A toy's gear case needs a lid that carries the wheel axle; 400,000 a year. Positions (x, y) are from the axle, heights from the toy's middle plane, in mm. The case's flat top lies at 20.5. Round its two motors it measures 23.5 by 34.1, with its middle at (23, 0). It has pilots for 2.2 screws at (31.3, -9), (24, 13.8) and (18, -13.8), a slot 2.05 wide at (30.3, 12) that points to the post, and a 4.4 post with 0.7 degrees of draft and a pilot at (-12.3, 0), up to 24.4. Pins of 1.5 end at 26.3 at (23.8, 1.2) and (14.5, 4.0), and at 29.7 at (9.5, -4.4). Gears on them reach 20.6, 23.2 and 27.9; the widest part above the case has a 7.75 radius, on the third pin, up to 23. A motor shaft at (23, -7.8) ends at 23.5. The PA6 axle has a gear of 8.25 radius up to 27.6, then an 8.6 wide shoulder up to 27.9 and a journal that tapers from 7.0 at the gear to 6.89 at 33.4, loaded by 15 N at the teeth. The toy's shells, with inner faces at 31.3 behind the axle and 31.7 ahead of it, close round the lid's end in a hexagonal opening of 10.05 across flats.

Because the axle is PA6, a lid of acetal can be its bearing directly, with grease and no bush. It is injection moulded with 1.2 mm walls that follow the gears in steps: a low roof at 23.9 and a high one at 28.1 over the last stage.

The bearing narrows from 7.11 mm at the high roof to 7.01 mm at 33.2. The journal tapers with it, so the play is 0.12 mm all along. Outside it is a hexagon, 10 mm across flats, which the shells grip so that the gearbox can't turn. Four ribs round it stop at 31.0. The two behind the axle, 0.3 mm short of the rear shell, place the gearbox sideways; the two ahead of it stay 0.7 mm off the front shell.

A socket on the post, with 0.12 mm of play, places the lid roughly. A 2 mm peg in the slot only stops it from turning, so the two don't fight. The pin tops enter 1.55 mm holes with coned mouths, which guide all three in as the lid goes on. These holes have only 0.05 mm of play, so the pins set the lid's final position, and the spacing of the holes must match theirs within 0.05 mm: measure it on the first mouldings. Two bosses round these holes, and the high roof at the third, end 0.2 mm above the gears and limit their end play.

The model, in build123d:

```python
"""Gear lid."""

import math
from build123d import *

WALL = 2.0  # of the toy's rear shell
THIN = 1.2  # of small mouldings and ribs
DRAFT = 0.7  # degrees
SLOPE = math.tan(math.radians(DRAFT))
SIDE_Y = 33.3
CLEAR = 2.4
MODULE = 0.5
SHIFT = 0.4
MESHES = [(8, 28), (9, 30), (9, 30), (10, 32)]  # 124:1
MOTOR_AT = (23, -7.8)
TRAIN_TURNS = (85, 163)
CASE_TOP = 20.5
LID_LOW = 23.9
LID_HIGH = 28.1
LID_END = 33.2
LID_KEY = 10
WHEEL_SPANS = [(16.5, 17.9), (18.4, 20.4), (20.9, 23.0), (23.5, 27.6)]  # the last teeth bear 25 MPa under their 15 N
GEAR_ENDS = [(16.5, 20.6), (18.4, 23.2), (20.9, 27.9), (17.9, 33.4)]  # lower and upper ends of the three gears on pins, and of the axle up to its journal's end
JOURNALS = (4, 7)
RUN = 0.2
GEAR_PIN, PIN_FEET = (1.5, 12), (14.3, 14.3, 17.7)  # the pins are pressed into the case, and the lid steadies their tops
SNUG = 0.05
JOURNAL_PLAY = 0.12
CASE_GROW = 1.7
LID_SCREWS = [(31.3, -9), (24, 13.8), (18, -13.8)]
LID_T = 1.3
POST_AT, POST_D, POST_TOP = (-12.3, 0), 4.4, 24.4  # the lid's pilot, beside the axle, with its fourth screw
PEG_AT, PEG = (30.3, 12), (2, 3)  # clocks the lid
MOTOR_D = 20.1
MOTOR_FLATS = 15.1


def polar(radius, angle, about=(0, 0)):
    return about[0] + radius * math.cos(math.radians(angle)), about[1] + radius * math.sin(math.radians(angle))


def pin(d, start, end, draft=DRAFT):
    """A round boss or hole, d across at start, that narrows toward end."""
    way = Vector(end) - Vector(start)
    place = Plane(start, z_dir=way)
    if not draft:
        return Solid.make_cylinder(d / 2, way.length, place)
    return Solid.make_cone(d / 2, d / 2 - way.length * math.tan(math.radians(draft)), way.length, place)


def pin_z(d, at, z0, z1, draft=DRAFT):
    return pin(d, (*at, z0), (*at, z1), draft)


def lead_in(d, at, z, depth):
    """A chamfer at the mouth of a hole; depth is negative where the hole goes down."""
    return pin_z(d + 2 * abs(depth), at, z, z + depth, 45)


def nosed(d, at, z0, z1, nose=0.4):
    """A pin with a chamfered end."""
    neck = z1 - math.copysign(nose, z1 - z0)
    return pin_z(d, at, z0, neck) + pin_z(d - 2 * SLOPE * abs(neck - z0), at, neck, z1, 35)


def rib(xs, ys, zs, way="x", slope=SLOPE):
    """A block that has its sizes at the first value along way and grows by the draft toward the second."""
    spans, k = [xs, ys, zs], "xyz".index(way)

    def end(at, grow):
        (a0, a1), (b0, b1) = [(min(s) - grow, max(s) + grow) for i, s in enumerate(spans) if i != k]
        return Wire.make_polygon([(*p[:k], at, *p[k:]) for p in ((a0, b0), (a1, b0), (a1, b1), (a0, b1))])
    return Solid.make_loft([end(spans[k][0], 0), end(spans[k][1], slope * abs(spans[k][1] - spans[k][0]))], ruled=True)


def prism(outline, plane, start, end):
    """A sketch pushed along the plane's normal from start to end."""
    return Solid.extrude(plane.offset(start) * outline.faces()[0], plane.z_dir * (end - start))


def drafted(outline, plane, start, end, grow=0.0, slope=SLOPE):
    """The same with draft: outline(g) is the sketch grown by g, and it narrows toward end."""
    return Solid.make_loft([plane.offset(at) * outline(g).faces()[0].outer_wire()
                            for at, g in ((start, grow), (end, grow - slope * abs(end - start)))], ruled=True)


def polygon(points):
    return Face(Wire.make_polygon(points))


def hexagon(flats, at=(0, 0), turn=30):
    return polygon([polar(flats / math.sqrt(3), turn + 60 * k, at) for k in range(6)])


def gear_places():
    """The axes of pinion, three compound gears and output gear, in the gearbox's frame."""
    spans = [MODULE * sum(mesh) / 2 for mesh in MESHES]
    first = polar(spans[0], TRAIN_TURNS[0], MOTOR_AT)
    second = polar(spans[1], TRAIN_TURNS[1], first)
    far = math.hypot(*second)
    swing = math.acos((spans[3] ** 2 + far ** 2 - spans[2] ** 2) / (2 * spans[3] * far))
    return [MOTOR_AT, first, second, polar(spans[3], math.degrees(math.atan2(second[1], second[0]) - swing)), (0, 0)]


def tip_radius(count):
    return MODULE * (count / 2 + 0.9 + (SHIFT if count < 17 else -SHIFT))


GEARS = gear_places()
ROOMS = [tip_radius(count) + 0.55 for count in (MESHES[0][0], *(large for _, large in MESHES))]  # radius that each needs in the case


def cradle_outline(grow):
    """The case's outline, which the lid's flange follows: round two motors that lie flat to flat."""
    with BuildSketch() as outline:
        with Locations((MOTOR_AT[0], 0)):
            SlotCenterToCenter(-2 * MOTOR_AT[1], MOTOR_D + 2 * grow, rotation=90)
            Rectangle(40, MOTOR_FLATS - 2 * MOTOR_AT[1] + 2 * grow, mode=Mode.INTERSECT)
    return outline.sketch


def lid_screws():
    """Their places, and the tops of their bosses."""
    return [*((at, CASE_TOP) for at in LID_SCREWS), (POST_AT, POST_TOP)]


def lid_rooms(grow=0.0):
    """The gears' rooms under the lid, grown by grow. The last stage stands higher."""
    rooms = [*((r, at, LID_LOW) for r, at in zip(ROOMS[:4], GEARS)), (ROOMS[4], GEARS[4], LID_HIGH), (tip_radius(MESHES[3][0]) + 0.5, GEARS[3], LID_HIGH)]
    return [pin_z(2 * (r + grow), at, CASE_TOP, top + grow) for r, at, top in rooms]


with BuildPart() as lid:
    add(prism(cradle_outline(CASE_GROW), Plane.XY, CASE_TOP, CASE_TOP + LID_T))
    add(lid_rooms(THIN))
    add([pin_z(POST_D + 2, POST_AT, CASE_TOP, POST_TOP + LID_T), nosed(PEG[0], PEG_AT, CASE_TOP, CASE_TOP - PEG[1])])
    add(drafted(lambda g: hexagon(LID_KEY + 2 * g), Plane.XY, LID_HIGH, LID_END, 0.05))  # keyed between the shells
    with PolarLocations(0, 4):  # these ribs set the gearbox between the rear shell's sides
        add(rib((LID_KEY / 2 - 1, 8), (-0.55, 0.55), (SIDE_Y - WALL - 0.3, LID_HIGH + 0.5), "z"))
    add(lid_rooms(), mode=Mode.SUBTRACT)
    add([pin_z(3.6, GEARS[k + 1], LID_LOW, GEAR_ENDS[k][1] + RUN) for k in (0, 1)])
    for at, foot, (_, end), roof in zip(GEARS[1:], PIN_FEET, GEAR_ENDS, (LID_LOW, LID_LOW, LID_HIGH)):
        add(pin_z(3.8, at, roof, foot + GEAR_PIN[1] + 1.1))
        add([pin_z(GEAR_PIN[0] + SNUG, at, CASE_TOP, foot + GEAR_PIN[1] + 0.2, 0), lead_in(GEAR_PIN[0] + SNUG, at, end + RUN, 0.45)], mode=Mode.SUBTRACT)
    bearing = JOURNALS[1] + JOURNAL_PLAY
    add([pin_z(bearing, GEARS[4], WHEEL_SPANS[3][1], LID_END, 0.55), lead_in(bearing - 0.1, GEARS[4], LID_HIGH, 0.4)], mode=Mode.SUBTRACT)
    add(pin_z(POST_D + JOURNAL_PLAY, POST_AT, CASE_TOP, POST_TOP), mode=Mode.SUBTRACT)
    add([pin_z(CLEAR, at, top, top + LID_T, 0) for at, top in lid_screws()], mode=Mode.SUBTRACT)

result = lid.part
```
